The flow control spindle of a beer tap is pushed into a side boss, and beer pressure tries to push it out. This part keeps it in and lets it turn. Distances are from the barrel's axis, outward.

- Boss: M16 x 1 outside thread from 21 to its end face at 29 mm. Behind the thread is a shoulder at 19 mm.
- Spindle: 12.42 mm thick up to a shoulder at 28.8 mm, then 9.5 mm.
- A control arm crosses the spindle outside; nothing may stand further out than 32 mm near it.
- Thrust: 6 bar on a 12.5 mm bore, or 74 N, plus up to 50 N when the control arm is pulled outward.
- Fitted and removed by hand for cleaning, with splashes of beer and cleaner.
- The visible surface should match chromed neighbours.
- 30,000 a year.

The spindle needs a fixed amount of end play, however hard the cap is tightened. The cap's floor therefore bottoms on the boss's end face at 29 mm, and the spindle's shoulder at 28.8 mm keeps 0.2 mm. The rim stops 0.3 mm short of the boss's rear shoulder, so it cannot bottom there first.

Turned brass CW617N, chromed, suits the thread and the finish. The end wall is 2 mm thick, with a 9.8 mm hole that clears the spindle by 0.15 mm a side and still covers its shoulder. At 124 N the wall is lightly loaded.

Behind the thread is a 1.5 mm undercut at 16.2 mm, so that the tool runs out before the floor. The 20.5 mm outside leaves about 2 mm of wall there and carries a rolled diamond knurl for the fingers. The outer edge is rounded at 1 mm.

The part in FreeCAD (millimetres):

```python
"""Spindle cap."""

import FreeCAD as App
import Part
from FreeCAD import Vector
from math import cos, pi, radians, sin, tan

CAP_D = 16
FINE_P = 1
RELIEF, RUN_OUT = 0.2, 1.5  # room over a thread's crests; pitches that it ends before a shoulder
EDGE = 0.5
SIDE_SHOULDER = 19
SIDE_END = 29
KNURL_D = 20.5
SPINDLE_D = 9.5
CAP_END = 31
CAP_R = 1
CAP_FROM, CAP_HOLE = SIDE_SHOULDER + 0.3, SPINDLE_D + 0.3
KNURL_TEETH, KNURL_HELIX, KNURL_DEPTH = 48, 30, 0.3
CAP_KNURL = (KNURL_D, CAP_FROM + 0.6, CAP_END - CAP_R - 0.1)


def facet(points):
    """Flat face inside a closed polygon."""
    return Part.Face(Part.makePolygon(points + points[:1]))


def half(*corners):
    """Half section of a turned shape. Corners are (diameter, z)."""
    return facet([Vector(d / 2, 0, z) for d, z in corners])


def thread_end(d, pitch, floor, way):
    """Corners of the undercut behind an inside thread, from its floor outward; the mouth lies that way along z."""
    bore, z = d + RELIEF, floor + way * RUN_OUT * pitch
    return [(bore, floor), (bore, z), (d, z)]


def rim(shape, d, z):
    """Round edges of diameter d at height z."""
    return [e for e in shape.Edges if isinstance(e.Curve, Part.Circle)
            and abs(e.Curve.Radius - d / 2) < 1e-5 and abs(e.Curve.Center.z - z) < 1e-5]


def knurl(d, z0, z1, crest=-0.01):
    """What a diamond knurl takes from diameter d: a ring whose inside is a field of pyramids, with their points at crest above it."""
    rows, faces = round(2 * (z1 - z0) * KNURL_TEETH * tan(radians(KNURL_HELIX)) / (pi * d)), []

    def spot(i, j):
        r = d / 2 + (-KNURL_DEPTH if (i + j) % 2 else crest)
        angle = pi * i / KNURL_TEETH
        return Vector(r * cos(angle), r * sin(angle), z0 + (z1 - z0) * j / rows)

    for j in range(rows):
        for i in range(2 * KNURL_TEETH):
            cell = [spot(i, j), spot(i + 1, j), spot(i + 1, j + 1), spot(i, j + 1)]
            tip, left, other_tip, right = cell[1:] + cell[:1] if (i + j) % 2 else cell
            faces += [facet([apex, left, right]) for apex in (tip, other_tip)]
    faces += [facet([spot(i, j) for i in range(2 * KNURL_TEETH)]) for j in (0, rows)]
    field = Part.makeSolid(Part.makeShell(faces))
    return Part.makeCylinder(d / 2 + 1, z1 - z0, Vector(0, 0, z0)).cut(field)


cap = half((CAP_D, CAP_FROM), (KNURL_D, CAP_FROM), (KNURL_D, CAP_END), (CAP_HOLE, CAP_END),
           (CAP_HOLE, SIDE_END), *thread_end(CAP_D, FINE_P, SIDE_END, -1))
cap = cap.revolve(Vector(0, 0, 0), Vector(0, 0, 1), 360)
cap = cap.makeFillet(CAP_R, rim(cap, KNURL_D, CAP_END))
cap = cap.makeChamfer(EDGE, rim(cap, KNURL_D, CAP_FROM))
cap = cap.cut(knurl(*CAP_KNURL))

result = cap
Part.show(result)
```
